A 240 g desk fan in the shape of a puppy hangs from a hook by its tail, which must feel soft and take a 10 N pull. The tail leaves the rump through an opening 9.6 mm high and 5 mm wide. The opening is split at mid-height between two body shells that close on it during assembly. From the rump's outer face, the wall is 2.5 mm thick and a rib inside stands 5 mm in; screw towers leave 10 mm of width between them there. Indoor use, 100,000 a year.

The tail must bend, close into a loop and stay in the body without a fastener. TPE does all three in one injection moulding. The loop is flat, so the mould parts in its own plane.

The cord is 3.8 mm thick. With two strands sharing 10 N, the stress is 10 / (2 × 11.3) = 0.44 MPa, low for a TPE. The loop reaches about 43 mm out from the rump and curls upward like a tail.

Both strands run into one neck that fills the 9.6 × 5 mm opening, which also stops the tail from turning. Behind the wall a flange of 12.4 × 7.8 mm, 2.4 mm thick, overlaps the opening by 1.4 mm all round. It fits the 2.5 mm between wall and rib, so the root cannot be pushed in either. Pull-out at 10 N should be tested, since a soft flange can fold.

The part in FreeCAD (millimetres):

```python
"""Tail loop."""

import FreeCAD as App
import Part
from FreeCAD import Vector

WALL = 2.5
CORD_D = 3.8
TAIL = [(0, -2.2), (13, -1), (28, 3.5), (38, 12), (41.5, 22), (36, 29), (25, 24), (15, 11), (8, 3.6), (0, 2.2)]
TAIL_NECK, TAIL_FLANGE = (9.6, 5), (12.4, 7.8, 2.4)


def upright_slot(length, width, x, depth):
    r = width / 2
    h = (length - width) / 2
    a, b = Vector(x, -r, -h), Vector(x, -r, h)
    c, d = Vector(x, r, h), Vector(x, r, -h)
    wire = Part.Wire([
        Part.LineSegment(a, b).toShape(),
        Part.Arc(b, Vector(x, 0, h + r), c).toShape(),
        Part.LineSegment(c, d).toShape(),
        Part.Arc(d, Vector(x, 0, -h - r), a).toShape(),
    ])
    return Part.Face(wire).extrude(Vector(-depth, 0, 0))


curve = Part.BSplineCurve()
curve.interpolate(
    Points=[Vector(x, 0, z) for x, z in TAIL],
    InitialTangent=Vector(1, 0, 0),
    FinalTangent=Vector(-1, 0, 0),
)
path = Part.Wire([curve.toShape()])
profile = Part.Wire([Part.makeCircle(CORD_D / 2, Vector(TAIL[0][0], 0, TAIL[0][1]), Vector(1, 0, 0))])
cord = path.makePipeShell([profile], True, False)

neck = upright_slot(*TAIL_NECK, 0.5, WALL + 0.5)
flange = upright_slot(*TAIL_FLANGE[:2], -WALL, TAIL_FLANGE[2])

result = cord.fuse(neck).fuse(flange).removeSplitter()
Part.show(result)
```
